At the front of each rubber track on a glass lifter, a free-running wheel turns the belt round. This part is the wheel's rim and web; a separate hub carries the bearings.

Requirements, from the wheel's axis and mid-plane:

- The belt's inner face runs at 120 mm radius.
- Two rows of guide lugs stand 27 mm inward from that face, with a 28 mm gap between them centred on the mid-plane. The wheel runs in this gap and keeps the belt on.
- In this gap the belt's face has pockets for the sprocket's teeth, 26 mm wide. Round the wheel they leave lands about 25 mm long, one every 30 degrees, or 63 mm of rim.
- The hub is 78 mm in diameter and 104 mm long.
- Radial load from the belt is up to 33 kN.
- Grit, water and mud are normal.
- Make 80 a year.

One flat disc does both jobs: its edge carries the belt and its faces guide the lugs. The diameter is 240 mm, to suit the belt. The thickness is 25 mm, which leaves 1.5 mm to the lugs on each side. Spread over the disc's projected width, 33 kN is 33,000 / (25 x 240) = 5.5 MPa, which is low for steel. The belt's rubber is the weaker side, and it bears on the rim only at the lands: 5.5 x 63 / 25 = 14 MPa. The belt's maker must confirm that its rubber takes this peak before the discs are cut.

S355 plate is laser cut, with a 78.3 mm bore that slips over the hub for welding. The web is left solid. Openings would save part of its 8 kg but would give mud and stones a place to lodge. Tumbling takes the sharp edge off the rim, which would otherwise cut the belt. It is painted after welding.

The part in CadQuery (millimetres):

```python
"""Idler disc. One face lies at z = 0, so the wheel's mid-plane is at z = 12.5."""

import cadquery as cq

CUT_PLAY = 0.3  # pin or boss in a laser-cut hole
WHEEL_R = 120
IDLER_T, IDLER_HUB_D = 25, 78

result = (
    cq.Workplane("XY")
    .circle(WHEEL_R)
    .circle((IDLER_HUB_D + CUT_PLAY) / 2)
    .extrude(IDLER_T)
)
```
